- The raised load floor in a robot's goods cavity.
- Datum: robot centre, top of the flat floor plate that it stands on.
- Load surface 48 mm above the plate. Screw heads up to 8 mm high stand on the plate, which has a 190 × 260 mm opening in its middle.
- Side walls: coated sheet at x = ±184, with 3.4 mm holes at y = ±100, 20 mm above the plate, reached from outside the cavity.
- Rear wall at y = 216. The front must close the space below the load surface, flush with the door jambs at y = −208.
- Load: 15 kg in a box, set down by hand. A rubber mat is bonded on top.
- Damp wiping. 200 needed each year.

A folded tray turned upside down makes surface, legs and front closure in one piece. It is cut from 2 mm aluminium sheet, with four lips folded down 48 mm to stand on the plate near its edges, outside the opening.

The thickness comes from sag. With 150 N spread over 367 × 423 mm and the edges free to tilt, w = 0.0052 q a⁴ / D gives about 1.7 mm. A 1 mm sheet would have an eighth of the bending stiffness.

The pan is 367.2 mm wide between walls 368 apart, which leaves room for coatings and the fold's tolerance. It ends 1 mm short of the rear wall. The lips stop short of the corners, so they fold without colliding. At the front this alone would miss the brief: a lip that ends at x = ±178.6 leaves a slot 5.4 mm wide beside each side wall, open to the space below the load surface. So the front lip is 5 mm wider at each end, from 5 mm below the load surface downward, which is just clear of its bend. There it ends 0.4 mm from the walls; the side lips end 3 mm behind it, so it still folds clear. Sealant fills the small notch left above it at each front corner, once the pan is screwed in. Four 2.3 mm holes in the side lips take 2.9 mm tapping screws from outside, so no head shows in the cavity. Powder coating gives a wipeable surface.

CAD program (CadQuery, mm):

```python
"""Floor pan."""

import cadquery as cq

WIDTH = 460
PILOT = 2.3
FLOOR_Z = 226
FLOOR_T = 4
FLOOR_TOP = FLOOR_Z + FLOOR_T
CAVITY_X, JAMB_Y, BACK_Y = 184, -208, 216
PAN_TOP, PAN_T, PAN_SCREW_Y, PAN_SCREW_Z = 278, 2, (-100, 100), 250
PAN_X = CAVITY_X - 0.4  # room for the coats and the fold's tolerance
PAN_NOTCH = 5  # height of the notch at each front corner, which sealant fills; it keeps the wide part of the front lip clear of the bend


def folded(plane, a, b, lip, t):
    """The section of a sheet from a to b with a lip folded down at each end, bent to an inner radius of t."""
    return (
        plane.moveTo(a, -lip)
        .lineTo(a, -2 * t)
        .tangentArcPoint((2 * t, 2 * t))
        .lineTo(b - 2 * t, 0)
        .tangentArcPoint((2 * t, -2 * t))
        .lineTo(b, -lip)
        .lineTo(b - t, -lip)
        .lineTo(b - t, -2 * t)
        .tangentArcPoint((-t, t))
        .lineTo(a + 2 * t, -t)
        .tangentArcPoint((-t, -t))
        .lineTo(a + t, -lip)
        .close()
    )


def tray(x, front, rear, lip, t):
    """A top at z = 0 with four lips folded down."""
    relief = 2 * t + 1
    sides = folded(cq.Workplane("XZ", origin=(0, rear - relief, 0)), -x, x, lip, t).extrude(rear - front - 2 * relief)
    ends = folded(cq.Workplane("YZ"), front, rear, lip, t).extrude(x - relief, both=True)
    return sides.union(ends)


def make_floor_pan():
    # below the notches, the front lip closes the full width
    front_lip = cq.Workplane("XY", origin=(0, JAMB_Y, FLOOR_TOP - PAN_TOP)).box(
        2 * PAN_X, PAN_T, PAN_TOP - FLOOR_TOP - PAN_NOTCH, centered=(True, False, False)
    )
    screws = (
        cq.Workplane("YZ")
        .pushPoints([(y, PAN_SCREW_Z - PAN_TOP) for y in PAN_SCREW_Y])
        .circle(PILOT / 2)
        .extrude(WIDTH, both=True)
    )
    return tray(PAN_X, JAMB_Y, BACK_Y - 1, PAN_TOP - FLOOR_TOP, PAN_T).union(front_lip).cut(screws)


result = make_floor_pan()
```
